Near the root of a port wing, 810 mm from the aircraft's centreline, a rib must hold the upper and lower skins in shape and pass about 1 kN of air load at 2.5 g to two spars. Here the chord is 1365 mm, with 11 % thickness and 1.2 % camber; from the leading edge, a nose web ends at 57 mm, a front spar channel 122 deep with 30 mm flanges begins at 409, and the flat front of an 80 mm high rear spar stands at 855. The middle of the front spar lies 13 mm above the chord line, and that of the rear spar 6 mm. Stringers 20 wide and 16 high run under both skins at 16 % and 42 % of the chord, and 25 ribs are needed a year.

The skins need a wide seat more than the rib needs strength. So the rib is 1 mm sheet with a 20 mm flange along top and bottom, turned inboard, to which the skins are bonded. It is pressed in 6061-T4, which takes the curved flange where T6 would tend to crack.

It starts 5 mm behind the nose web and runs to the rear spar. There a third flange, the heel, lies flat on the spar and takes two rivets. Round reliefs at the heel's corners keep the three flanges from tearing where they meet.

The front spar passes through a slot cut to its depth, with 0.15 mm for glue before and behind it and about 0.05 mm above and below. Four notches let the stringers pass. Three holes, 60, 80 and 85 mm in diameter, save weight in the web, which carries only shear.

The model, in build123d:

```python
"""Fillet rib port, drawn flat: x runs aft from the aircraft's nose tip, y up from the ground and z outboard.
The leading edge lies at x = 4135 and the chord line at y = 1292; the web's inboard face is on z = 0, 809 mm from the centreline."""

import math
from build123d import *

SIDES = (1, -1)
SKIN = 0.6
BOND = 0.15  # glue line
RIVET_HOLE = 4.1
JOINT_FLANGE = 44
STRINGER = (20, 16, 1)
WING = dict(root=(700, 1400), tip=(3465, 520), edge=5500, z=1292, thick=0.11, camber=0.012)
TRAILING_EDGE = 2 * (SKIN + BOND)
SPAR_LINE, SPAR_Z, SPAR_X, SPAR_DEPTHS, SPAR_FLANGE, SPAR_T, SPAR_R = 0.3, 1305, (20, 2900), (150, 48), 30, 4, 12  # front spar
SPAR_SEAT_PLAY = 0.1  # a rib slides up the taper of the spar until its bond lines close
REAR_SPAR_Y = 5020
REAR_SPAR_Z = 1298
REAR_SPAR_W = 60
CUTOUT_X = (778, 2062)
RIB_T = 1
RIB_FLANGE = 20
HINGE_RIB_T = 5
WEB_FLANGE = 16
NOSE_WEB_LINE = 0.03
STRINGER_LINES = (0.16, 0.42)
WING_STRINGER_X = (800, 3355)
RIB_X = dict(root=637, inner=CUTOUT_X[0] - HINGE_RIB_T, fillet=810, nacelle=1420, outer=CUTOUT_X[1], servo=2240, mid=2820, tip=3385)
ELEVON_Y = 5280


def steps(first, last, count):
    return [first + (last - first) * k / count for k in range(count + 1)]


def polar(radius, degrees):
    return radius * math.cos(math.radians(degrees)), radius * math.sin(math.radians(degrees))


def place(origin, z=(0, 0, 1), x=None):
    return Location(Plane(origin, x_dir=x, z_dir=z))


def along(x, thickness, side=1):
    """Stands a rib, drawn flat as (y, z), with its inboard face at x."""
    return place((x if side > 0 else -x - thickness, 0, 0), (1, 0, 0), (0, 1, 0))


def curve(points, closed=False):
    return Edge.make_spline([Vector(p) for p in points], periodic=closed, parameters=list(range(len(points) + closed)))


def outline(*runs):
    """A closed face from runs of points: a run of several is a spline, and straight lines link the runs."""
    edges = []
    for run, following in zip(runs, runs[1:] + runs[:1]):
        if len(run) > 1:
            edges.append(curve(run))
        if (Vector(run[-1]) - Vector(following[0])).length > 1e-6:
            edges.append(Edge.make_line(run[-1], following[0]))
    return Face(Wire(edges))


def normal(surface, u, v):
    return (surface(u + 1e-4, v) - surface(u - 1e-4, v)).cross(surface(u, v + 0.1) - surface(u, v - 0.1)).normalized()


def inside(surface, u, v, depth, plate=0, axis=Vector(0, 1, 0)):
    """The point at depth under a surface, in the same section; plate: the thickness of a square-cut rib centred there."""
    out = normal(surface, u, v)
    lean = out.dot(axis)
    return surface(u, v) - (out - axis * lean) * ((depth + abs(lean) * plate / 2) / (1 - lean**2))


def formed(rim, thickness, flange, way, wall, beyond=0):
    """A web on z = 0 with its flange toward z = way, as a solid, wall under its outside.
    rim: runs of stations, each the flange's line at its root and at its edge, and the way out."""
    radius, middle = 3 * thickness, sum((station[0] for run in rim for station in run), Vector()) / sum(map(len, rim))

    def mitred(station, following):
        root, edge, out = station
        link = (following[0] - root).normalized().cross(Vector(0, 0, 1))
        link *= math.copysign(1, link.dot(root - middle))
        return root, edge, (out + link) / (1 + out.dot(link))

    def point(root, edge, out, height):
        spread = (edge - root).dot(out) / out.length**2
        if spread < 0:  # a flange never leans in
            root, spread = root + out * spread, 0
        lean = math.atan2(spread, flange)
        line = root + (edge - root) * (height / flange)
        if height < radius - (radius - wall) * math.sin(lean):
            inset = radius * math.tan(math.pi / 4 - lean / 2) + height * math.tan(lean) - math.sqrt(max((radius - wall) ** 2 - (radius - height) ** 2, 0))
        else:
            inset = wall / math.cos(lean)
        return line - out * inset + (0, 0, height if way > 0 else thickness - height)

    rim = [[mitred(run[0], rim[k - 1][-1]), *run[1:-1], mitred(run[-1], rim[(k + 1) % len(rim)][0])] for k, run in enumerate(rim)]
    heights = [radius - (radius - wall) * math.cos(turn) for turn in steps(0, math.pi / 2, 4)] + [flange + beyond]
    sections = [outline(*[[point(*station, height) for station in run] for run in rim]) for height in heights]
    with BuildPart() as body:
        loft(sections[:-1], clean=False)
        loft(sections[-2:], ruled=True, clean=False)
    return body.part


def flanged(form, plan):
    """A pressed frame or rib, trimmed to its plan."""
    with BuildPart() as pressing:
        add(formed(*form, 0), clean=False)
        add(formed(*form, form[1], 2), clean=False, mode=Mode.SUBTRACT)
        extrude(Pos(0, 0, -2 * JOINT_FLANGE) * plan, 4 * JOINT_FLANGE, dir=(0, 0, 1), clean=False, mode=Mode.INTERSECT)
    return pressing.part


def bore(diameter, start, way, length):
    return Solid.make_cylinder(diameter / 2, length, Plane(start, z_dir=way))


HIGH = (0, 2000)
SPANWISE = Vector(1, 0, 0)


def chord(plan, x):
    (x0, c0), (x1, c1) = plan["root"], plan["tip"]
    return c0 + (c1 - c0) * (x - x0) / (x1 - x0)


def aerofoil(plan):
    def surface(u, x):
        """From the trailing edge over the top (u = -1) round the nose (0) and back underneath (1)."""
        c, s = chord(plan, x), u * u
        camber = plan["camber"] * 6.75 * s * (1 - s) ** 2
        half = plan["thick"] * 1.06 * u * (1 - s) * (1 + 0.6 * s)
        return Vector(x, plan["edge"] - c * (1 - s), plan["z"] + c * (camber - half) - u * s * TRAILING_EDGE / 2)
    return surface


wing = aerofoil(WING)


def foil_u(plan, x, y):
    return math.sqrt(max(1 - (plan["edge"] - y) / chord(plan, x), 0))


def round_holes(diameter, points):
    with Locations(*points):
        Circle(diameter / 2, mode=Mode.SUBTRACT)


SWEEP = math.degrees(math.atan((1 - SPAR_LINE) * (chord(WING, 0) - chord(WING, 1))))
SPAR_WAY = Vector(*polar(1, SWEEP))
SPAR_APEX = Vector(0, WING["edge"] - (1 - SPAR_LINE) * chord(WING, 0), SPAR_Z)
SPAR_ENDS = [x / SPAR_WAY.X for x in SPAR_X]  # along the spar from the apex
REAR_SPAR_FRONT = REAR_SPAR_Y - REAR_SPAR_W / 2
COVE_WEB_Y = ELEVON_Y - 32
FLANGED_RIBS = dict(fillet=((0.1, 0.235, 0.52), ()), nacelle=((0.1, 0.235, 0.5), ()), servo=((0.235,), (4920, 4965)), mid=((0.235, 0.55), (5135, 5215)), tip=((0.15, 0.29, 0.44), (5075, 5155)))
HEELED_RIBS = ("fillet", "nacelle", "servo")  # their heels are riveted to the rear spar
HEEL_RIVETS = [place((side * (RIB_X[name] - 12), REAR_SPAR_FRONT - RIB_T, REAR_SPAR_Z + way * 14), (0, -1, 0)) for side in SIDES for name in HEELED_RIBS for way in SIDES]


def spar_depth(run):
    return SPAR_DEPTHS[0] + (SPAR_DEPTHS[1] - SPAR_DEPTHS[0]) * (run - SPAR_ENDS[0]) / (SPAR_ENDS[1] - SPAR_ENDS[0])


def chord_line(plan, share, x):
    return x, plan["edge"] - (1 - share) * chord(plan, x)


def behind_nose_web(plan, share, x):
    return chord_line(plan, share, x + HINGE_RIB_T)[1] + WEB_FLANGE + 4


def under_skin(plan, surface, x, y, up):
    """The height of the glue line under the top (up = 1) or the bottom skin."""
    u = -up * foil_u(plan, x, y)
    return surface(u, x).Z - up * (SKIN + BOND) / abs(normal(surface, u, x).Z)


def front_spar_seat(x, thickness):
    slope = SPAR_WAY.Y / SPAR_WAY.X
    with BuildSketch() as seat:
        with Locations((SPAR_APEX.Y + slope * x - BOND, SPAR_Z)):
            Rectangle(SPAR_FLANGE / SPAR_WAY.X + slope * thickness + 2 * BOND, spar_depth(x / SPAR_WAY.X) + SPAR_SEAT_PLAY, align=(Align.MIN, Align.CENTER))
        fillet(seat.vertices().group_by(Axis.X)[0], SPAR_R + SPAR_T)
    add(seat.sketch, mode=Mode.SUBTRACT)


def lightening(x, *shares):
    """Cuts round holes at these shares of the chord."""
    for share in shares:
        top, bottom = (wing(way * math.sqrt(share), x) for way in (-1, 1))
        round_holes(5 * round(0.12 * (top.Z - bottom.Z)), [(top.Y, (top.Z + bottom.Z) / 2)])


def plate_rivet_holes(name):
    round_holes(RIVET_HOLE, [(y, REAR_SPAR_Z) for y in FLANGED_RIBS[name][1]])


def stringer_notches(xs):
    """Cuts the notches by which the wing's stringers pass a rib between these two values of x."""
    for share in STRINGER_LINES:
        for up in SIDES:
            a, b = (inside(wing, -up * math.sqrt(share), x, SKIN + BOND, axis=SPANWISE) for x in xs)
            with Locations(((a.Y + b.Y) / 2, a.Z)):
                RectangleRounded(STRINGER[0] + abs(a.Y - b.Y) + 8, 2 * STRINGER[1] + 5, 8, mode=Mode.SUBTRACT)


def rib_form(plan, surface, x, front, rear, side, heel=False):
    """The back of its web lies at x, and its flanges stand inboard. It runs on past open ends; a heel is a flange at its rear."""
    def station(y, up):
        slope = (under_skin(plan, surface, x, y + 1, up) - under_skin(plan, surface, x, y - 1, up)) / 2
        return *[Vector(y, under_skin(plan, surface, at, y, up)) for at in (x, x - RIB_FLANGE)], Vector(-slope, 1).normalized() * up

    ys = [front - 12 + (rear - front + (4 if heel else 24)) * t**1.3 for t in steps(0, 1, 16)]
    top, bottom = ([station(y, up) for y in ys] for up in SIDES)
    heels = [[(Vector(rear, z), Vector(rear, z), Vector(1, 0)) for z in (top[-1][0].Y - 8, bottom[-1][0].Y + 8)]] * heel
    return [top, *heels, bottom[::-1]], RIB_T, RIB_FLANGE, -side


def wing_rib_span(name):
    return behind_nose_web(WING, NOSE_WEB_LINE, RIB_X[name]), REAR_SPAR_FRONT if name in HEELED_RIBS else COVE_WEB_Y - WEB_FLANGE


def wing_rib_form(name, side):
    return rib_form(WING, wing, RIB_X[name], *wing_rib_span(name), side, name in HEELED_RIBS)


def rib_place(name, side):
    return along(RIB_X[name] - RIB_T, RIB_T, side)


def heel_rivets(name, side):
    """About the rib."""
    return [rib_place(name, side).inverse() * at for at in HEEL_RIVETS if 0 < RIB_X[name] - side * at.position.X < RIB_FLANGE]


name = "fillet"
side = 1

x, (front, rear), heel = RIB_X[name], wing_rib_span(name), name in HEELED_RIBS
with BuildSketch() as plan:
    with Locations((front, 0)):
        Rectangle(rear - front + 5 * heel, HIGH[1], align=Align.MIN)
    if x < SPAR_X[1]:
        front_spar_seat(x - RIB_T, RIB_T)
    if x < WING_STRINGER_X[1]:
        stringer_notches((x, x - RIB_FLANGE))
    if heel:
        round_holes(32, [(rear, under_skin(WING, wing, x, rear, up)) for up in SIDES])
    lightening(x, *FLANGED_RIBS[name][0])
    if FLANGED_RIBS[name][1]:
        plate_rivet_holes(name)
with BuildPart() as rib:
    add(flanged(wing_rib_form(name, side), plan.sketch), clean=False)
    for at in heel_rivets(name, side):
        add(at * bore(RIVET_HOLE, (0, 0, -3), (0, 0, 1), 4), clean=False, mode=Mode.SUBTRACT)

result = rib.part
```
